- One side of a belt platform that a lift carries past medicine shelves. It supports the belt drive and stops cartons falling off the far side.
- Datum: the drive roller's axis, at the plate's inner face; x toward the drive end, z up. The belt's top is at z 14.
- Gearmotor on the outer face: shaft 8 mm at the origin; M4 threads at x ±15, z -35 and 13; its box is 40 mm wide and reaches z -40. The roller's end is 1 mm from the inner face.
- Idler axle: M4 end thread at x -900, to be shifted 10 mm inward when the belt is fitted.
- Belt bed: lies against the inner face from x -878 to -16, z -9 to 12.3; five screws of 4.2 mm at z -2, x -50 to -850, every 200 mm.
- Light sensor M8 x 1 at x -850, z 28, flush with the inner face; its one nut sits on the outer face.
- Cartons up to 120 mm long topple in from about 119 mm above the belt, 169 mm away.
- The lift has 157 N for everything; 100 a year.

Motor plate, side frame and fence lie in one plane, so one flat plate can be all three. It is 5 mm aluminium 6061-T6, laser-cut, drilled and tapped in a jig, and anodised. It weighs about 1.6 kg. Steel of the same thickness would add some 3 kg, or 30 N of the lift's 157 N.

The top edge stands 100 mm above the belt to catch toppling cartons. The lower edge is at z -14, except for a 48 mm wide tab down to z -43 that carries the motor's lower screws.

The belt bed lies against the inner face and would hit a proud screw head at x -15, z 13. The four motor holes are therefore countersunk from the inside. The shaft passes through a 14 mm hole.

At the far end a 14.5 x 4.5 mm slot lets the axle screw move from x -900 to -890. Five 4.5 mm holes take the bed's screws. The sensor, 14 mm above the belt, screws into an M8 x 1 thread and is locked by its nut; the program draws the thread as a plain 8 mm hole, which is drilled 7 mm and tapped. Outer corners have a 3 mm radius.

The part in FreeCAD (millimetres):

```python
"""Platform fence."""

import math
import FreeCAD as App
import Part
from FreeCAD import Vector

BELT_TOP = 612
ROLLER_D = 25
BELT_T = 1.5
SIDE_T = 5
PLATFORM_L = 900
TROUGH_H = 100
ROLLER_Z = BELT_TOP - BELT_T - ROLLER_D / 2
WORM_HOLES = [(x, y) for x in (-35, 13) for y in (-15, 15)]
PLATFORM_EYE = -850
EYE_Z = 28
Y = Vector(0, 1, 0)


def outline(corners):
    """A face from corners (x, z, radius)."""
    points, stops = [Vector(x, 0, z) for x, z, r in corners], []
    for k, (p, c) in enumerate(zip(points, corners)):
        a = (points[k - 1] - p).normalize()
        b = (points[(k + 1) % len(points)] - p).normalize()
        r, half = c[2], a.getAngle(b) / 2
        stops.append([p + a * (r / math.tan(half)), p + (a + b).normalize() * (r / math.sin(half) - r), p + b * (r / math.tan(half))])
    edges = []
    for here, ahead in zip(stops, stops[1:] + stops[:1]):
        edges.append(Part.Arc(*here).toShape())
        edges.append(Part.LineSegment(here[-1], ahead[0]).toShape())
    return Part.Face(Part.Wire(edges))


def slot(x, z, length, width):
    """A face with round ends, centred on (x, z)."""
    r = width / 2
    x0, x1 = x - length / 2 + r, x + length / 2 - r
    return Part.Face(Part.Wire([
        Part.LineSegment(Vector(x0, 0, z - r), Vector(x1, 0, z - r)).toShape(),
        Part.Arc(Vector(x1, 0, z - r), Vector(x1 + r, 0, z), Vector(x1, 0, z + r)).toShape(),
        Part.LineSegment(Vector(x1, 0, z + r), Vector(x0, 0, z + r)).toShape(),
        Part.Arc(Vector(x0, 0, z + r), Vector(x0 - r, 0, z), Vector(x0, 0, z - r)).toShape(),
    ]))


def holes(plate, points, d):
    return plate.cut([Part.makeCylinder(d / 2, SIDE_T, Vector(x, 0, z), Y) for x, z in points])


def bed_screws(length):
    count = round(length / 250) + 1
    return [(-50 - k * (length - 100) / (count - 1), -2) for k in range(count)]


def conveyor_side(length, corners):
    """A side plate with the screws of the bed and the idler's slot: at its outer end the elastic belt is stretched by 2 %."""
    plate = outline(corners).extrude(Y * SIDE_T)
    plate = holes(plate, bed_screws(length), 4.5)
    return plate.cut(slot(5 - length, 0, 14.5, 4.5).extrude(Y * SIDE_T))


def motor_side(length, eye_x, top):
    """Its raised edge is the fence."""
    plate = conveyor_side(length, [(-length - 8, -14, 3), (-26, -14, 4), (-26, -43, 3), (22, -43, 3), (22, top, 3), (-length - 8, top, 3)])
    plate = holes(plate, [(v, u) for u, v in WORM_HOLES], 4.5)
    plate = plate.cut([Part.makeCone(4.5, 2.25, 2.25, Vector(v, 0, u), Y) for u, v in WORM_HOLES])
    plate = holes(plate, [(0, 0)], 14)
    return holes(plate, [(eye_x, EYE_Z)], 8)


result = motor_side(PLATFORM_L, PLATFORM_EYE, BELT_TOP + TROUGH_H - ROLLER_Z)
Part.show(result)
```
